Each of the three wheel drives of a walking-assistant robot hangs under a flat chassis from one bracket, which also holds the gearhead and the wheel's bearing cup on a common axis; 60 are needed a year. Measured from the gearhead's face and axis, the gearhead has a 25 mm pilot 2 mm long and four M4 threads on a 35 mm circle at 45 degrees, the cup's flange (58 mm round, 44 mm over its flats) seats 22 mm outboard with a 25 mm spigot 3 mm long and screw holes at 20 mm to each side and 13 mm up and down, and the chassis lies 22.5 mm above the axis with M5 threads 37 mm to each side, 5 and 17 mm outboard, and 4 mm dowel holes 27 mm to each side, 11 mm outboard. The floor pushes the wheel up with 431 N, 65.5 mm outboard of the gearhead's face, the drive torque peaks at 4 N m, and the floor is 63.5 mm below the axis.

Two pilots must share one axis, so a single 25 mm H7 bore runs right through and centres both. I mill the bracket from 6061-T6, with bore and chassis seat in one set-up, which keeps the axle's height true to the seat.

The gearhead is tapped, so its screws come from the cup's side. Their heads sink 14 mm, leaving 8 mm under them and a flat face for the cup's flange. The cup's own M4 threads sit further out, 10 mm deep.

The wheel's push tries to roll the bracket about its outboard edge: 431 N × 43.5 mm = 18.7 N m. The two inner chassis screws hold most of it, at about 510 N each, which is light for M5. They pass through ears 10 mm high and 84 mm across, while the body below is only 52 mm wide. The dowel holes are 7 mm deep, so they stay blind in the ears. The lower edge ends 22 mm under the axis, 41.5 mm above the floor.

The model, in FreeCAD:

```python
"""Motor bracket."""

import math
import FreeCAD as App
import Part
from FreeCAD import Vector

PITCH = {3: 0.5, 4: 0.7, 5: 0.8, 6: 1, 8: 1.25}
TAP_DRILL = {3: 2.5, 4: 3.3, 5: 4.2, 6: 5, 8: 6.8}
CLEAR = {3: 3.4, 4: 4.5, 5: 5.5, 6: 6.6, 8: 9}
RUN_OUT = 4  # pitches of tap drill under a blind thread
EDGE = 0.3
GEAR_PILOT = 25
GEAR_PCD = 35
BRACKET_W, BRACKET_T, BRACKET_TOP, BRACKET_DROP = 84, 22, 22.5, 22
BRACKET_BODY_W, BRACKET_EAR, BRACKET_FILLET = 52, 10, 6.5
BRACKET_SCREWS = [(x, z) for x in (-37, 37) for z in (5, 17)]
BRACKET_DOWELS = [(x, BRACKET_T / 2) for x in (-27, 27)]
DOWEL_SEAT = 3.98
DOWEL_DEPTH = 7
GEAR_BORE_D, GEAR_BORE_DEPTH = 7.6, 14
CUP_SCREWS, CUP_THREAD = [(x, y) for x in (-20, 20) for y in (-13, 13)], 10


def polar(radius, angle):
    return radius * math.cos(math.radians(angle)), radius * math.sin(math.radians(angle))


def ring(diameter, count, start=0):
    return [polar(diameter / 2, start + 360 * k / count) for k in range(count)]


GEAR_SCREWS = ring(GEAR_PCD, 4, 45)


def drill_depth(size, thread):
    return thread + RUN_OUT * PITCH[size]


def blind_thread(size, thread):
    """Arguments of the hole for a blind thread of that length."""
    return TAP_DRILL[size] / 2, size / 2, thread, drill_depth(size, thread)


def counterbore(x, y, radius, bore_radius, bore_depth, depth):
    """Cutters of a stepped hole, down from the face at BRACKET_T."""
    start, down = Vector(x, y, BRACKET_T), Vector(0, 0, -1)
    return [
        Part.makeCylinder(radius, depth, start, down),
        Part.makeCylinder(bore_radius, bore_depth, start, down),
    ]


def top_hole(x, z, radius, depth):
    """Cutter of a hole down from the top face."""
    return Part.makeCylinder(radius, depth, Vector(x, BRACKET_TOP, z), Vector(0, -1, 0))


def bracket_outline():
    ear, body = BRACKET_W / 2, BRACKET_BODY_W / 2
    shoulder = BRACKET_TOP - BRACKET_EAR
    points = [
        (-ear, BRACKET_TOP),
        (-ear, shoulder),
        (-body, shoulder),
        (-body, -BRACKET_DROP),
        (body, -BRACKET_DROP),
        (body, shoulder),
        (ear, shoulder),
        (ear, BRACKET_TOP),
    ]
    return Part.Face(Part.makePolygon([Vector(x, y, 0) for x, y in points + points[:1]]))


bracket = bracket_outline().extrude(Vector(0, 0, BRACKET_T))
# upright edges at the sides of the body
corners = [
    e for e in bracket.Edges
    if abs(abs(e.CenterOfMass.x) - BRACKET_BODY_W / 2) < 0.01 and abs(e.CenterOfMass.z - BRACKET_T / 2) < 0.01
]
bracket = bracket.makeFillet(BRACKET_FILLET, corners)

bracket = bracket.cut(Part.makeCylinder(GEAR_PILOT / 2, BRACKET_T))  # one H7 bore centres gearhead and cup
rims = [e for e in bracket.Edges if isinstance(e.Curve, Part.Circle) and abs(e.Curve.Radius - GEAR_PILOT / 2) < 0.01]
bracket = bracket.makeChamfer(EDGE, rims)

holes = []
for x, y in GEAR_SCREWS:
    holes += counterbore(x, y, CLEAR[4] / 2, GEAR_BORE_D / 2, GEAR_BORE_DEPTH, BRACKET_T)
for x, y in CUP_SCREWS:
    holes += counterbore(x, y, *blind_thread(4, CUP_THREAD))
holes += [top_hole(x, z, CLEAR[5] / 2, BRACKET_EAR) for x, z in BRACKET_SCREWS]
holes += [top_hole(x, z, DOWEL_SEAT / 2, DOWEL_DEPTH) for x, z in BRACKET_DOWELS]

result = bracket.cut(holes).removeSplitter()
Part.show(result)
```
